The front right corner of a robotic mower has a lamp window that must be closed and must spread the light. Coordinates start on the ground under the front axle: x forward, y left, z up. The shell's wall is 3 mm thick, leans back about 20°, and at z 108 passes (214, -68), (197, -128), (175, -175) and (156, -208). Seen from the front, the window's corners (y, z) lie within about a millimetre of (-68, 126), (-73, 134), (-128, 137), (-160, 139), (-180, 145), (-194, 156), (-204, 169), (-205, 146), (-190, 128), (-176, 123) and (-74, 122); its sides open forward by 0.6°. A light strip, 44 × 7 × 4 mm, needs a seat for its front face at x 172, centred on y -116, z 129.5. Stones, rain and sun reach the place. Yearly need: 30,000.

Stones and light together point to polycarbonate, moulded in a white, UV-stabilised grade that scatters the strip's light. Without the stabiliser the sun would yellow it and make it brittle.

The lens follows the shell's curve, 1 mm behind its face, so a brush along a wall meets the shell first. It is 2.4 mm thick and ends near the shell's inside. Its edge has the window's outline less 0.2 mm all round and the same 0.6° taper, to go in from the front and be bonded there. Over the window's 137 mm, lens and shell can each vary by 0.1 to 0.2 mm, and with a gap of only 0.03 mm, a lens 0.1 mm too large on each side would stick about 7 mm short of its place. The adhesive fills the gap while a jig holds the lens 1 mm behind the shell's face. The inner end of the lower edge is 0.3 mm higher, which leaves room for the gate's mark.

Two ribs, 32 mm apart, run back from the lens to x 172. The light strip is bonded to their ends, so it needs no bracket and keeps its distance from the lens. The ribs run in the direction in which the mould opens.

One strip wouldn't light the whole window, though. It shines forward from x 172, and beyond about y -155 the lens curves back behind that, by about 43 mm at its tip, so the outer 50 mm of the window's 137 would get only stray light. A second pair of ribs therefore seats a second light strip, centred on x 140, y -165, z 131.5. Their ends are slanted so that the strip faces 45° outward, and the lens's tip lies nearly 20 mm in front of it. The lamps' electrical designer is asked for this second strip, also of 44 × 7 × 4 mm, and for its lead.

The ribs are thin: 0.9 mm at their tips and, with a taper of 0.5° a side, 1.1 to 1.5 mm where they meet the lens, about 60% of its wall at most. With 1.6 mm at the tips and 0.7° a side, even the first pair would reach 1.9 and 2.1 mm there, up to 90% of the wall, and sink marks would show on the lens's face.

The part in build123d (millimetres):

```python
"""Right lamp lens."""

import math
from functools import cache
from itertools import accumulate
from build123d import *

SIDES = (-1, 1)
DRAFT = 1
SHELL_FOOT, SHELL_HEAD = 108, 268
SHELL_WALL = [
    (-497, 0, -486, 0), (-490, 62, -479, 60), (-470, 110, -461, 106), (-441, 139, -434, 134), (-408, 158, -404, 151), (-365, 168, -364, 160),
    (-290, 170, -290, 161), (-215, 170, -215, 161), (-158, 170, -158, 161), (-118, 184, -118, 175), (-88, 204, -88, 195), (-52, 222, -54, 211),
    (0, 230, -6, 218), (60, 233, 36, 219), (112, 236, 66, 216), (138, 230, 86, 204), (156, 208, 101, 184), (175, 175, 117, 156),
    (197, 128, 139, 114), (214, 68, 159, 60), (221, 0, 167, 0)]
LAMP = [(68, 126), (73, 134), (128, 137), (160, 139), (180, 145), (194, 156), (204, 169), (205, 146), (190, 128), (176, 123), (74, 122)]  # (y, z)
LAMP_BACK, LAMP_STRIP = 120, (172, 116, 129.5)  # the strip's seat
OUTER_STRIP = (140, 165, 131.5)  # seat of the second strip, which faces 45 degrees outward
LAMP_GAP = 0.2  # all round the lens, for the adhesive; two mouldings vary too much for less


def lean(height, degrees=DRAFT):
    return abs(height) * math.tan(math.radians(degrees))


def both(half):
    """A whole outline from its half on +Y."""
    return [*half, *((x, -y) for x, y in reversed(half) if y)]


def grown(points, by):
    """A polygon with its sides moved outward."""
    way = math.copysign(1, sum(a[0] * b[1] - a[1] * b[0] for a, b in zip(points, points[1:] + points[:1])))
    out = []
    for a, b, c in zip(points[-1:] + points, points, points[1:] + points[:1]):
        m, n = (Vector(q[1] - p[1], p[0] - q[0]).normalized() * way for p, q in ((a, b), (b, c)))
        step = (m + n) * (by / (1 + m.dot(n)))
        out.append((b[0] + step.X, b[1] + step.Y))
    return out


def outline(points, z, radius=0):
    wire = Wire.make_polygon([(*p, z(*p) if callable(z) else z) for p in points])
    return wire.fillet_2d(radius, wire.vertices()) if radius > 0 else wire


def skin(wires):
    return Solid.make_loft(list(wires), ruled=True)


def block(points, z0, z1, draft=DRAFT, radius=0, grow=0, at=Plane.XY):
    """A prism that has the outline at z0 and narrows toward z1 by the draft."""
    steps = ((z0, grow), (z1, grow - math.copysign(lean(z1 - z0, draft), draft)))
    return at * skin(outline(grown(points, g), z, radius and max(radius + g, 0.2)) for z, g in steps)


def rib(a, b, tip, root, thick=1.6, at=Plane.XY, draft=0.7):
    side = Vector(a[1] - b[1], b[0] - a[0]).normalized() * (thick / 2)
    return block([(p[0] + s * side.X, p[1] + s * side.Y) for p, s in ((a, 1), (a, -1), (b, -1), (b, 1))], tip, root, -draft, at=at)


def spans(points):
    return [0, *accumulate(math.dist(a, b) for a, b in zip(points, points[1:]))]


def moved_in(points, by, closed=False):
    """The points of a smooth curve, which runs clockwise, moved inward."""
    out = []
    for k, p in enumerate(points):
        a, c = (points[k - 1], points[(k + 1) % len(points)]) if closed else (points[max(k - 1, 0)], points[min(k + 1, len(points) - 1)])
        way = sum((v.normalized() for v in (Vector(p) - Vector(a), Vector(c) - Vector(p)) if v.length), Vector()).normalized()
        inset = by[k] if isinstance(by, list) else by
        out.append((p[0] + way.Y * inset, p[1] - way.X * inset))
    return out


@cache
def shell_wall(inset):
    """The upright faces of the shell: tail, flanks, arches and nose."""
    foot, head = (both([row[k:k + 2] for row in SHELL_WALL]) for k in (0, 2))
    steep = [inset * math.hypot(1, math.dist(a, b) / (SHELL_HEAD - SHELL_FOOT)) for a, b in zip(foot, head)]
    foot_in, head_in = moved_in(foot, steep, True), moved_in(head, steep, True)
    below = [(a[0] + (a[0] - b[0]) / 16, a[1] + (a[1] - b[1]) / 16) for a, b in zip(foot_in, head_in)]
    levels = ((below, SHELL_FOOT - (SHELL_HEAD - SHELL_FOOT) / 16), (head_in, SHELL_HEAD))
    return skin(Wire([Edge.make_spline([(*p, z) for p in points], periodic=True, parameters=spans(foot + foot[:1]))]) for points, z in levels)


def lamp_window(side, grow=0, foot=0):
    return block([(side * y, max(z, foot)) for y, z in LAMP], LAMP_BACK, 300, -0.6, grow=grow - 0.5, at=Plane.YZ)


def lamp_ribs():
    """A pair for each strip, thin enough to leave no sink marks. The outer pair ends on a slant."""
    (x, y, z), (x1, y1, z1), aside = LAMP_STRIP, OUTER_STRIP, 16 * math.sqrt(0.5)
    thin = lambda v, w, tip, root: rib((v, w - 3.5), (v, w + 3.5), tip, root, 0.9, Plane.YZ, 0.5)
    behind = block([(x1 + 30, y1 - 30), (x1 - 30, y1 + 30), (x1 - 60, y1), (x1, y1 - 60)], z1 - 9, z1 + 9, 0)  # the outer strip's side of its seat
    ribs = [thin(y + s * 16, z, x, x + 33) for s in SIDES]
    return ribs + [thin(y1 + s * aside, z1, x1 - s * aside - 1, x1 + 40) - behind for s in SIDES]


@cache
def make_left_lamp_lens():
    with BuildPart() as lens:
        add(lamp_window(1, -LAMP_GAP, LAMP[-1][1] + 0.3) & shell_wall(1))  # its lower edge leaves room for the gate's mark
        add(shell_wall(3.4), mode=Mode.SUBTRACT)
        add([r & shell_wall(2) for r in lamp_ribs()])  # seats of the two lamp strips
    return lens.part


with BuildPart() as lens:
    add(mirror(make_left_lamp_lens(), Plane.XZ, mode=Mode.PRIVATE))

result = lens.part
```
